The main conveyor of a mobile crusher hangs between two girders on six bolted joints. Each joint needs a distance piece that bridges the gap and carries the load across.
- Gap: 94 mm, between the girder web's inner face and a flat pad on the conveyor's side, 100 mm in diameter and 30 mm thick.
- One M24 bolt comes from outside through the 20 mm web and this part, and screws into the pad.
- Bolt tension: 353 mm² × 450 MPa = 159 kN.
- The front pair of joints carries most. About 1 t (estimate) overhangs, centred 2 m ahead of it, and the next pair is 1.88 m behind: 9.8 kN × 3.88 / 1.88 / 2 = 10 kN per joint. With about 2 kN from the span behind, that makes 12 kN downward.
- At four of the joints the part is put in after the conveyor has been slid between the girders.
- Vibration, dust and rain.
- Yearly need: 240.

A thick round spacer answers this: 70 mm bar in S235, sawn, faced to 91 mm and drilled 26 mm for the M24 bolt. Being loose, it can go into the gap once the conveyor is in place. A length of 94 mm would leave no play, and welded frames of this width vary by a few millimetres; 3 mm less at each side lets them come out up to 6 mm tighter in all. Steel ring shims of 70 mm with a 26 mm hole, put in between spacer and pad once the conveyor is in place, then fill each gap until the last just slides in. Turning makes both faces square, so the bolt pulls straight.

The joint carries the conveyor by friction. At an assumed coefficient of 0.15, 159 kN of tension holds 24 kN, against 12 kN of weight.

The diameter keeps the faces closed under the resting weight. The bolt presses the ring with 159,000 / 3,317 mm² = 48 MPa. The weight hangs on the conveyor's side, 94 + 30 = 124 mm out from the web, and bends it with 12,000 × 124 / 33,000 mm³ = 45 MPa, so at rest no edge lifts. Only 3 MPa is in hand: a jolt that adds a tenth to the weight opens the upper edge at the web and bends the bolt a little. The ring would tip over its lower edge only at 159 × 35 / 124 = 45 kN, though, and the joint slips before that, at 24 kN. A 40 mm ring would be squeezed to about 219 MPa, close to the yield point of this steel.

The model, in build123d:

```python
"""Conveyor hanger."""

from build123d import *

def about(half, middle=0):
    return (middle - half, middle + half)


FREE_M24 = 26
GIRDER_Y = 800
WEB_T = 20
WEB_IN, WEB_OUT = about(WEB_T / 2, GIRDER_Y)
CONVEYOR_HANGER_D = 70
CONVEYOR_HALF = 660
CONVEYOR_T = 6
CONVEYOR_OUT = CONVEYOR_HALF + CONVEYOR_T
HANGER_PAD_T = 30
HANGER_PLAY = 3  # filled with ring shims at the pad


def discs(diameter, spots=((0, 0),), mode=Mode.ADD):
    with Locations(*spots):
        Circle(diameter / 2, mode=mode)


def holes(diameter, spots=((0, 0),)):
    discs(diameter, spots, Mode.SUBTRACT)


with BuildPart() as part:
    with BuildSketch():
        discs(CONVEYOR_HANGER_D)
        holes(FREE_M24)
    extrude(amount=WEB_IN - CONVEYOR_OUT - HANGER_PAD_T - HANGER_PLAY)

result = part.part
```
